Needed: the chamber of a benchtop centrifuge, 1,000 a year. It stands on a flat deck (z = 0, centred on the rotor axis, y to the front).

- Rotor: sweeps a 138 mm radius, comes down to z = 42 at 114 mm radius, and lifts straight out. Loaded, it weighs 2.5 kg and turns at 4,750 rpm; if it breaks, the chamber must hold the pieces.
- Drive: a 152 mm plate with screws reaches z = 30 under the chamber. A rubber boot round the shaft seals in a 44 mm hole.
- Deck: four M6 threads on a 132 mm radius, at 45 degrees to the axes. Their screws pass through 16 mm steel bushes with 28 mm heads.
- Lid: 157.5 mm radius, closing over a flat at z = 201. An 8 mm hinge rod lies at y = -158, z = 209.5; the lid's ears are 108 mm apart inside.
- Latch: M5 studs at (±18, 166), backed by a steel plate underneath; 320 N upward at y = 198.
- A wire channel limits the front to y = 206.

It is wiped with ethanol and sees 2 to 40 °C.

This is one large hollow shape with a raised centre and a hinge lug, at a modest volume. Rotational moulding in cross-linked HDPE makes it in one piece with a cheap tool; the openings are routed and drilled afterwards. The wall is 6 mm.

- **Mouth:** 280 mm, which leaves the rotor 2 mm all round on its way out.
- **Shoulder:** flat from the mouth to about 173 mm radius, so the latch studs and their backing plate have a seat.
- **Side:** it widens from 184 to 203 mm radius toward the foot, about 5 degrees, which frees it from the mould.
- **Centre:** raised 35 mm underneath, 5 mm over the drive's screws.
- **Hinge lug:** hollow, 107 mm wide, so it fits between the ears with 0.5 mm a side. The rod bears in its end walls, right beside the ears. Between them its hole also cuts into the back wall, where it leaves 3.8 mm, and into the top, where it leaves 4.4 mm.
- **Deck holes:** 17 mm round the 16 mm bushes. From 20 to 40 °C the plastic grows about 0.4 mm at that radius, and the hole allows it.
- **Guard:** still missing. It is a separate steel ring inside, and is needed before the chamber is made. The loaded rotor carries about 1.9 kJ at full speed, and 6 mm of HDPE can't be relied on to hold its pieces. The sheet-metal designer is asked for a stainless steel ring, 3 mm thick, 340 mm across and 170 mm high, in four quarters that pass the mouth and are bolted to each other. It stands on the chamber's floor, 29 mm clear of the rotor and 10 mm clear of the wall at its top. A 3 mm steel angle on each quarter goes under the head of a deck screw, on top of the bush, so the chamber needs no more holes; the screws are M6 x 25 to suit. A rotor burst test must then prove it.

CAD program (CadQuery, mm):

```python
"""Bowl."""

import cadquery as cq
from math import cos, radians, sin

CLEAR = {2: 2.4, 3: 3.4, 4: 4.5, 5: 5.8, 6: 6.6}  # clearance holes, by thread


def polar(radius, angle):
    return radius * cos(radians(angle)), radius * sin(radians(angle))


def ring(radius, count, start=0):
    return [polar(radius, start + k * 360 / count) for k in range(count)]


def pair(x, *rest):
    return [(-x, *rest), (x, *rest)]


DECK_Z = 115
BOWL_SCREWS = ring(132, 4, 45)  # they hold the steel guard too
ANCHOR_HOLE = 17
BOWL_R, BEAD_H, BEAD_STEP = 203, 8, 1.2
SHOULDER_R, SHOULDER_Z, SHOULDER_EDGE = 184, 316, 11
BOWL_H = SHOULDER_Z - DECK_Z
BOWL_WALL, MOUTH_D = 6, 280
DOME_R, DOME_H, DOME_HOLE = 90, 35, 44  # raised centre over the motor
HINGE_Y = -158
HINGE_H = 8.5
ROD_L = 126.5
LUG_W, LUG_DEPTH, LUG_H, LUG_BACK, LUG_HOLE = 107, 24, 17, 8, 8.1
LATCH_STUDS = pair(18, 166)


def outline(*corners):
    """A face through corners (x, y) or (x, y, fillet radius)."""
    points = [c[:2] for c in corners]
    sketch = cq.Sketch().polygon(points + points[:1])
    for x, y, radius in (c for c in corners if len(c) == 3):
        sketch = sketch.reset().vertices(cq.selectors.NearestToPointSelector((x, y, 0))).fillet(radius)
    return sketch.reset()


def bowl_body(inset=0):
    """The bowl's outside as it leaves the mould, or with an inset its inside."""
    bead = [(BOWL_R, BEAD_H), (BOWL_R - BEAD_STEP, BEAD_H + BEAD_STEP)] * (not inset)
    profile = outline((-DOME_R, DOME_H), (DOME_R, DOME_H, 10), (DOME_R + 8, 0, 8), (BOWL_R - 0.5, 0, 7), *bead,
                      (SHOULDER_R, BOWL_H, SHOULDER_EDGE), (-DOME_R, BOWL_H))
    if inset:
        profile = profile.wires().offset(-inset, mode="i").reset()
    # keep the half on +x
    profile = profile.push([(BOWL_R, BOWL_H / 2)]).rect(2 * BOWL_R, 2 * BOWL_H, mode="i").reset()
    body = cq.Workplane("XZ").placeSketch(profile).revolve(360, (0, 0, 0), (0, 1, 0))

    lug = (
        cq.Workplane("XY", origin=(0, HINGE_Y - LUG_BACK + LUG_DEPTH / 2, BOWL_H - inset))
        .rect(LUG_W - 2 * inset, LUG_DEPTH - 2 * inset)
        .extrude(LUG_H, taper=1)
        .edges("not <Z")
        .fillet(2 if inset else 6)  # upright corners and top
    )
    body = body.union(lug)
    if inset:
        # the foot of the lug
        foot = cq.selectors.BoxSelector(
            (-LUG_W / 2, HINGE_Y - LUG_BACK, BOWL_H - inset - 1),
            (LUG_W / 2, HINGE_Y - LUG_BACK + LUG_DEPTH, BOWL_H - inset + 1),
            boundingbox=True,
        )
        body = body.edges(foot).fillet(inset)
    return body


mouth = (
    cq.Workplane("XY", origin=(0, 0, BOWL_H))
    .circle(MOUTH_D / 2)
    .pushPoints(LATCH_STUDS)
    .circle(CLEAR[5] / 2)
    .extrude(-2 * BOWL_WALL)
)
floor_holes = (
    cq.Workplane("XY")
    .circle(DOME_HOLE / 2)
    .pushPoints(BOWL_SCREWS)
    .circle(ANCHOR_HOLE / 2)  # room for the plastic to grow
    .extrude(2 * DOME_H)
)
hinge_rod = (
    cq.Workplane("YZ", origin=(0, HINGE_Y, BOWL_H + HINGE_H))
    .circle(LUG_HOLE / 2)
    .extrude(ROD_L / 2, both=True)
)

bowl = bowl_body().cut(bowl_body(BOWL_WALL)).cut(mouth).cut(floor_holes).cut(hinge_rod)

result = bowl
```
